An arm's travel stop is a block that sticks out of the front of a fork cheek, with a round nose and a cross bore. I need a part that ties the nose back to the cheek, covers the bore's outer end and shields the nose from knocks in front.

Datum: the bore's axis, on the outer face shared by block and cheek.
- The bore is 19 mm. The nose has a 22 mm radius and the block is 25.4 mm wide, inward from that face.
- The cheek's front is 75 mm behind the axis; its face is flat from 86 mm back.
- A bearing cap, 64 mm tall at about this level, begins 118 mm behind the axis.
- Washers on the stop rod swing up to 19 mm ahead of the axis, just above and below the nose. Their rims pass 0.5 mm inward of the outer face.

The stop takes 9 kN vertically, of which about 1 kN reaches this part. Wet room, 30 a year.

One strip can do all three jobs if it lies on the outer face and turns in round the nose. I cut it from 4.76 mm stainless 304 and fold it once.

The long leg is 142 mm. It starts 108 mm behind the axis, which leaves 10 mm to the bearing cap and 22 mm on the flat of the cheek for welding. At 54 mm tall it covers the bore with 17 mm to spare above and below. It stands on edge to the load: 1 kN on an 86 mm lever, back to the flat of the cheek, gives 37 MPa.

The short leg is 28 mm overall and passes in front of the nose with a 7 mm gap. It also clears the rod's washers by about 10 mm. The long leg stands 5 mm past the nose above and below, and clears them by only 0.5 mm there, so no weld may stand on its inner face where they pass. The short leg covers nearly the whole width of the block. Two 6 mm holes in the long leg are spare.

The model, in CadQuery:

```python
"""Stop bracket.

The origin is the fold's outer corner, at the lower edge; x runs back toward the cheek, y inward and z up.
The brief's datum, the bore's axis on the shared outer face, lies at (34, 4.76, 27).
STOP_BRACKET_X0 and STOP_BRACKET_X1 are the strip's rear and front ends, counted forward from 150 mm behind that axis.
"""

import cadquery as cq

T1 = 1.52
T3 = 3.04
T5 = 4.76
LEAF_T = 1.21
BEND_R = {LEAF_T: 1.6, T1: 1.6, T3: 4, T5: 6}  # inside radius for each sheet that is folded
STOP_BRACKET_X0, STOP_BRACKET_X1, STOP_BRACKET_H = 42, 184, 54


def folded(t, leg, flange):
    """Section of a square fold with its outer corner at the origin, the leg along +x and the flange along +y."""
    return (
        cq.Sketch()
        .polygon([(0, 0), (leg, 0), (leg, t), (t, t), (t, flange), (0, flange), (0, 0)])
        .vertices(cq.selectors.NearestToPointSelector((t, t, 0)))
        .fillet(BEND_R[t])
        .reset()
        .vertices(cq.selectors.NearestToPointSelector((0, 0, 0)))
        .fillet(BEND_R[t] + t)
        .reset()
    )


bracket = (
    cq.Workplane("XY")
    .placeSketch(folded(T5, STOP_BRACKET_X1 - STOP_BRACKET_X0, 28))
    .extrude(STOP_BRACKET_H)
)
spare_holes = (
    cq.Workplane("XZ")
    .pushPoints([(62, STOP_BRACKET_H / 2), (88, STOP_BRACKET_H / 2)])
    .circle(3)
    .extrude(T5, both=True)
)

result = bracket.cut(spare_holes)
```
